Under the floor board of a cabinet, near the back, a rail stiffens the board and holds a centre foot upright. Datum: x from the cabinet's middle, z down from the floor board's underside.

- Sides: inner faces at x = ±466, each with two 8 mm dowels, 20 mm proud, at z = 13 and 37.
- Floor board: two 8 mm dowels hang 20 mm down at x = ±208. All dowels lie in one upright plane, 8 mm behind the foot.
- Foot: 48 wide and 18 thick, centred at x = -56, against the rail's front. It can take 4 mm screws, 14 mm deep, at x = -68 and -44, z = 25.
- Load: 75 N spread over the 522 mm between foot and right side.
- Room: 24 mm from the foot to the plane of the back panel. A base board in front hides the rail only down to z = 52.
- The buyer pushes the joints together without glue.
- Yearly need: 3,000.

Height gives stiffness cheaply, and 52 mm of it is hidden, so the rail is 50 high and 16 thick. Over 522 mm, 75 N bends it about 0.3 mm. It is a ripped strip of the same kind of faced MDF that cabinets use throughout, with only drilled holes.

The length is 931 mm, which leaves 0.5 mm at each end. The sides can then close fully on the floor board without the rail holding them apart.

Holes for the dowels are 20.5 deep and run along the middle of the thickness, with 4 mm of wood on either side. Two clearance holes for the foot's screws are countersunk from behind, where a screwdriver can reach, since the back panel ends above the rail.

The part in CadQuery (millimetres):

```python
"""Rear rail. Here z runs up from the floor board's underside, so the brief's depths are negative."""

import cadquery as cq

BOARD = 16
THICK = 18
WIDTH = 1000
STILE_W, LEFT_BAY = 34, 384
PLAY = 0.5  # at each end of the rail
OUTER = WIDTH / 2 - THICK
INNER = OUTER - BOARD
OPENING = OUTER - STILE_W
DIVIDER_X = LEFT_BAY + BOARD / 2 - OPENING
RAIL_H = 50
RAIL_DOWEL_X, RAIL_END_DOWELS = (-208, 208), (13, 37)
CENTRE_SCREWS = (-12, 12)
DOWEL_D, DOWEL_L, DOWEL_IN = 8, 30, 10
CLEAR = 4.5
SINK = 8


def rail(half):
    """With dowel holes in its top edge, for the floor board, and in both ends."""
    depth = DOWEL_L - DOWEL_IN + 0.5
    return (
        cq.Workplane("XY", origin=(0, 0, -RAIL_H))
        .box(2 * half, BOARD, RAIL_H, centered=(True, True, False))
        .copyWorkplane(cq.Workplane("XY"))
        .pushPoints([(x, 0) for x in RAIL_DOWEL_X])
        .hole(DOWEL_D, depth)
        .copyWorkplane(cq.Workplane("YZ", origin=(half, 0, 0)))
        .pushPoints([(0, -z) for z in RAIL_END_DOWELS])
        .hole(DOWEL_D, depth)
        .copyWorkplane(cq.Workplane("ZY", origin=(-half, 0, 0)))
        .pushPoints([(-z, 0) for z in RAIL_END_DOWELS])
        .hole(DOWEL_D, depth)
    )


result = (
    rail(INNER - PLAY)
    .copyWorkplane(cq.Workplane("ZX", origin=(DIVIDER_X, BOARD / 2, -RAIL_H / 2)))
    .pushPoints([(0, x) for x in CENTRE_SCREWS])
    .cskHole(CLEAR, SINK, 90)
)
```
